- Handle and lock housing on the right-hand door of a tool cupboard. Shut, it must also keep the left-hand door from swinging open.
- x = 0 is the middle between the doors, which stand 3 mm to each side of it, their fronts flush.
- Right door's frame bar: x = 3 to 43, 20 mm thick.
- The bar has a 19.25 mm hole for the lock at x = 23, and 4.5 mm holes 26 mm above and below it, for M4 × 30 screws from inside.
- Cam lock: barrel 19 mm across and 55 mm long under its head. It passes through handle and bar and needs about 5 mm behind for its nut.
- A magnetic catch holds the door with 40 N.
- 1,500 a year, indoors.

The barrel settles the depth: 55 − 20 for the frame bar − 5 for the nut = 30 mm. That is also enough for fingers to grip the sides, so the lock housing serves as the handle and no second piece is needed.

It reaches from x = −20 to 45. The left part laps 17 mm over the other door and holds it shut. At 72 mm high it covers both screws, 26 mm above and below the lock.

A plain block like this needs no mould or casting. I saw it from 6061 flat bar, with its four upright edges rounded to 3 mm for the hand. The saw leaves the edges round the top and bottom sharp, and they could cut the hand that grips there, so they get a 0.5 mm chamfer all round. One 19.25 mm hole goes through for the barrel. Two M4 threads, 12 mm deep, start from the back; the screws reach 10 mm into them and cannot be undone from outside.

The model, in build123d:

```python
"""Lock case. Grip of the right door; it laps over the left one. y = 0 is its back, the lock lies on the y axis."""

from build123d import *

PITCH = {2: 0.4, 3: 0.5, 4: 0.7, 5: 0.8, 6: 1, 8: 1.25, 10: 1.5, 12: 1.75}
CASE_THREAD = 12
LOCK_X, LOCK_CASE, LOCK_CASE_SCREW = 23, (-20, 45, 72, 30), 26  # the case: left, right, height, depth
LOCK_HOLE = 19.25
CASE_CHAMFER = 0.5  # round the sawn ends, where the hand grips
UP = (Align.CENTER, Align.CENTER, Align.MIN)
DOWN = (Align.CENTER, Align.CENTER, Align.MAX)
CENTRE = [(0, 0)]


def bored(face, points, d, depth):
    """Holes from a plane, or down from a height; a negative depth goes the other way."""
    plane = face if isinstance(face, Plane) else Plane.XY.offset(face)
    with Locations(*[plane.location * Pos(*p) for p in points]):
        Cylinder(d / 2, abs(depth), align=DOWN if depth > 0 else UP, mode=Mode.SUBTRACT)


def tapped(face, points, m, depth):
    """Blind threads, with the tap drill two pitches deeper."""
    bored(face, points, m, depth)
    bored(face, points, m - PITCH[m], depth + 2 * PITCH[m] * (1 if depth > 0 else -1))


CASE_SCREWS = [(-LOCK_CASE_SCREW, 0), (LOCK_CASE_SCREW, 0)]

left, right, height, depth = LOCK_CASE
with BuildPart() as case:
    with BuildSketch():
        with Locations(((left + right) / 2 - LOCK_X, -depth / 2)):
            RectangleRounded(right - left, depth, 3)
    extrude(amount=height / 2, both=True)
    rims = case.edges().group_by(Axis.Z)
    chamfer(rims[0] + rims[-1], CASE_CHAMFER)
    bored(Plane.ZX, CENTRE, LOCK_HOLE, depth)
    tapped(Plane.ZX, CASE_SCREWS, 4, CASE_THREAD)

result = case.part
```
